The hatch of a survey boat is screwed down onto a raised coaming of formed plastic only 2.3 mm thick. That skin cannot hold a thread, so a part beneath it must.

- Datum: middle of the hatch. Twelve M4 × 16 screws at x = ±77 with y = 0, ±119.5 and ±239, and at x = 0 with y = ±239.
- The screws reach 7 mm below the coaming's underside and are tightened to 0.3 N m, many times over the boat's life.
- The coaming's underside measures about 171 × 495 mm between its walls, with a 2.7 mm inside radius round the edge.
- The deck opening, 140 × 464 mm with 10 mm corners, must stay free.
- Rain lies on the coaming; none may follow a screw into the hull.

Twelve lasting threads are needed under a thin skin, with no leak path. The part is a one-piece frame routed from 10 mm ABS, which bonds well to the deck and holds heat-set brass inserts. Loose blocks would cost less sheet but leave the skin unsupported between screws.

The inside matches the deck opening, 140 × 464 mm. The outside is 165 × 489 mm, which leaves 3.2 mm to the coaming's wall and so clears the 2.7 mm radius; a larger frame would ride up on it. That makes the sides 12.5 mm wide, with 3 mm of wall outside each insert hole.

The holes are 5 mm across and 8 mm deep. The screw ends at 7 mm, and 2 mm of plastic stays closed beneath, so water that creeps down a thread stops there.

The part in FreeCAD (millimetres):

```python
"""Hatch ring."""

import FreeCAD as App
import Part
from FreeCAD import Vector

SIDES = (-1, 1)  # starboard, port
HATCH_W = 176
HATCH_L = 500
HATCH_R = 10
HATCH_LAND = 18
RING_T, RING_INSET, RING_HOLE_DEPTH = 10, 5.5, 8  # the holes are blind, so that no water follows a screw in
INSERT_D = 5
HATCH_SCREW_X, HATCH_SCREW_PITCH = 77, 119.5
HATCH_SCREWS = [(s * HATCH_SCREW_X, k * HATCH_SCREW_PITCH) for s in SIDES for k in range(-2, 3)] + [(0, s * 2 * HATCH_SCREW_PITCH) for s in SIDES]


def rounded_box(width, length, height, radius):
    box = Part.makeBox(width, length, height, Vector(-width / 2, -length / 2, 0))
    corners = [e for e in box.Edges if e.BoundBox.ZLength > height / 2]
    return box.makeFillet(radius, corners)


def hatch_opening(height):
    return rounded_box(HATCH_W - 2 * HATCH_LAND, HATCH_L - 2 * HATCH_LAND, height, HATCH_R)


inset = RING_INSET
thickness = RING_T
screw_hole = INSERT_D
depth = RING_HOLE_DEPTH

plate = rounded_box(HATCH_W - 2 * inset, HATCH_L - 2 * inset, thickness, HATCH_R - inset)
plate = plate.cut(hatch_opening(thickness))
holes = [Part.makeCylinder(screw_hole / 2, depth, Vector(x, y, thickness - depth)) for x, y in HATCH_SCREWS]
plate = plate.cut(Part.makeCompound(holes))

result = plate
Part.show(result)
```
